An arm on a robot's dispensing tool, to which the user can fix a small camera or sensor.
- Datum: the tool's axis. The bar lies square to it on a spacer block 32 x 20, centred at (7, 68).
- Holes for M5 screws run through the block at (-2, 68) and (16, 68).
- The accessory must be adjustable along x, anywhere from 100 to 170 from the axis, on an M5 screw.
- Accessory up to 0.5 kg; the tool accelerates at up to 2 g.
- Indoors, near glue; wiped clean.
- Yearly need: 150.

A flat bar with a slot does all of this, so I laser-cut it from 5 mm aluminium and paint it. No bend is needed.

The long leg is 30 wide with round ends and runs out to x = 190. Its 5.5 slot lets an M5 screw sit anywhere from 95 to 175. Two 5.5 holes match the block's screws. A short leg, also 30 wide, branches off at 135° over the block.

The worst load is 0.5 kg at 2 g on top of its own weight, on the slot's far end, 159 from the nearer screw: 14.7 × 0.159 = 2.3 N m. Across that screw hole the section modulus is 24.5 × 5² / 6 = 102 mm³, so the stress is about 23 MPa.

The model, in FreeCAD:

```python
"""Accessory bar. Takes a hand camera or a sensor in its slot."""

import math
import FreeCAD as App
import Part
from FreeCAD import Vector

CLEAR = {3: 3.4, 4: 4.5, 5: 5.5, 6: 6.6, 8: 9, 10: 11, 12: 13.5}
TOOL_FRONT = 83
BAR_SCREWS = [(x, TOOL_FRONT - 15) for x in (-2, 16)]
BAR_KNEE = 4
BAR_TO = 175
BAR_HORN = (42, 135)
BAR_W = 30
BAR_T = 5


def toward(r, degrees, about=Vector(0, 0, 0)):
    return about + Vector(r * math.cos(math.radians(degrees)), r * math.sin(math.radians(degrees)), 0)


def line(a, b):
    return Part.LineSegment(a, b).toShape()


def arc(center, r, start, end):
    points = [toward(r, degrees, center) for degrees in (start, (start + end) / 2, end)]
    return Part.Arc(*points).toShape()


def plate(edges):
    return Part.Face(Part.Wire(edges)).extrude(Vector(0, 0, BAR_T))


BAR_Y = BAR_SCREWS[0][1]

knee = Vector(BAR_KNEE, BAR_Y, 0)
end = Vector(BAR_TO, BAR_Y, 0)
length, degrees = BAR_HORN
horn = toward(length, degrees, knee)
r = BAR_W / 2

# inner corner, where the sides of the two arms meet
corner = toward(r / math.sin(math.radians(degrees / 2)), degrees / 2, knee)

bar = plate([
    line(toward(r, -90, knee), toward(r, -90, end)),
    arc(end, r, -90, 90),
    line(toward(r, 90, end), corner),
    line(corner, toward(r, degrees - 90, horn)),
    arc(horn, r, degrees - 90, degrees + 90),
    line(toward(r, degrees + 90, horn), toward(r, degrees + 90, knee)),
    arc(knee, r, degrees + 90, 270),
])

slot_r = CLEAR[5] / 2
slot_start = Vector(BAR_TO - 80, BAR_Y, 0)
slot = plate([
    line(toward(slot_r, -90, slot_start), toward(slot_r, -90, end)),
    arc(end, slot_r, -90, 90),
    line(toward(slot_r, 90, end), toward(slot_r, 90, slot_start)),
    arc(slot_start, slot_r, 90, 270),
])
bar = bar.cut(slot)

for x, y in BAR_SCREWS:
    bar = bar.cut(Part.makeCylinder(CLEAR[5] / 2, BAR_T, Vector(x, y, 0)))

result = bar
Part.show(result)
```
